Needed: a 3.5-inch propeller with 2.5 inches of pitch that turns clockwise seen from above and lifts 4 N at 32,000 rpm, for a training drone that hits grass and branches; 6,000 a year. It sits on a motor's flat seat, 9.2 mm across, centred by a 1.48 mm spigot 4 mm tall and driven by two M2 × 8 screws, 5 mm apart across the axis, which enter the motor by 3 mm. The drone's hull begins 46 mm from the axis, and the motor gives at most 0.037 N m.

Polycarbonate bends where stiffer plastics snap, and at this number a mould pays. Spinning pulls the blades with about ρω²R²/2 = 13 MPa, well under the 60 MPa or so at which PC yields.

Three blades reach 44.4 mm from the axis. At the tip they rise 1.2 mm over 5.3 mm of chord: 2π × 44.2 × 1.2 / 5.3 = 63 mm, the pitch asked for. They thin from 1.4 mm at the root (1.6 mm measured upright, as the program does) to 1.2 mm at the tip, with a 0.6 mm trailing edge, so that the melt fills them to the end; the thickness costs some torque.

The hub is 5 mm high, which the screws' length settles, and has 1° of draft. Under the blades, where only the mould's lower half can shape its wall, that draft would run the wrong way and catch by up to 0.07 mm; so the wall there narrows downward by 1°, to a foot that stands 0.05 mm further out than the rest. Two pockets from below thin its mass. The gate lies in a well 0.8 mm deep, so that its stub stays off the motor, and a twin opposite keeps the balance. The 1.5 mm bore is reamed.

The part in build123d (millimetres):

```python
"""Propeller CW."""

from build123d import *

SIDES = (1, -1)
UP = (Align.CENTER, Align.CENTER, Align.MIN)
M2_CLEAR = 2.2
HUB_D, HUB_H, HUB_BORE, PROP_SCREWS, HUB_DRAFT, BLADES = 10, 5, 1.5, 5, 1, 3
BLADE = [(3.6, (2.6, 4.1), (-2.6, 0.9), 1.6), (8.5, (4.1, 4.7), (-4.2, 0.55), 1.6), (14, (4.7, 5.3), (-5.1, 0.5), 1.5),
         (20, (4.5, 5), (-5.1, 0.6), 1.4), (28, (3.7, 3.8), (-4.5, 0.7), 1.3), (36, (2.6, 3), (-4, 1), 1.2), (44.2, (1.1, 2.5), (-4.2, 1.3), 1.2)]
BLADE_EDGES, BLADE_CAMBER, HUB_CORE = (0.25, 0.6), 0.05, (2.4, 3.6)
GATE_AT, GATE_WELL = (2.5, 2.5), (1.9, 0.8)
# The hub's wall under a blade: its diameters at z = 0 and HUB_H, and its outline (y, z), whose slope lies inside the blade but for 0.3 mm at each end.
ROOT_D, ROOT_EDGE = (10.1, 10.275), [(3.2, 0), (-3.2, 0), (-3.1, 0.7), (3.1, 4.35)]
AEROFOIL = [(0, 0), (0.08, 0.7), (0.25, 0.97), (0.5, 1), (0.75, 0.9), (1, 0)]  # along the chord, and how full the section is there


def camber_line(row, hand):
    """Points of a blade row from its leading edge back, each with half the thickness there."""
    r, (y0, z0), (y1, z1), thick = row
    return [(Vector(r, hand * (y0 + (y1 - y0) * f), z0 + (z1 - z0) * f + 4 * f * (1 - f) * BLADE_CAMBER * (y0 - y1)), (least + (thick - least) * full) / 2)
            for f, full in AEROFOIL for least in [BLADE_EDGES[f > 0.5]]]


def blade_section(row, hand):
    back, face = ([p + Vector(0, 0, way * half) for p, half in camber_line(row, hand)] for way in SIDES)
    with BuildLine() as section:
        Spline(*back)
        Line(back[-1], face[-1])
        Spline(*reversed(face))
        Line(face[0], back[0])
    return Face(section.wire())


hand = -1

with BuildPart() as blade:
    loft([blade_section(row, hand) for row in BLADE])
with BuildPart() as root:
    with BuildSketch(Plane.YZ.offset(HUB_D / 4)):
        Polygon(*[(hand * y, z) for y, z in ROOT_EDGE], align=None)
    extrude(amount=HUB_D / 2)
    Cone(ROOT_D[0] / 2, ROOT_D[1] / 2, HUB_H, align=UP, mode=Mode.INTERSECT)  # narrows downward, out of the mould's lower half
with BuildPart() as prop:
    with BuildSketch():
        Circle(HUB_D / 2)
    extrude(amount=HUB_H, taper=HUB_DRAFT)
    with PolarLocations(0, BLADES):
        add(root.part)
        add(blade.part)
    Hole(HUB_BORE / 2)
    with PolarLocations(PROP_SCREWS / 2, 2, 90):
        Hole(M2_CLEAR / 2)
    with PolarLocations(PROP_SCREWS / 2 + 0.2, 2):
        Cone(HUB_CORE[0] / 2, HUB_CORE[0] / 2 - 0.1, HUB_CORE[1], align=UP, mode=Mode.SUBTRACT)  # cored from below
    with PolarLocations(0, 2), Locations(GATE_AT):
        # one well keeps the gate's vestige off the bell, and its twin keeps the balance
        Cone(GATE_WELL[0] / 2, GATE_WELL[0] / 2 - 0.1, GATE_WELL[1], align=UP, mode=Mode.SUBTRACT)

result = prop.part
```
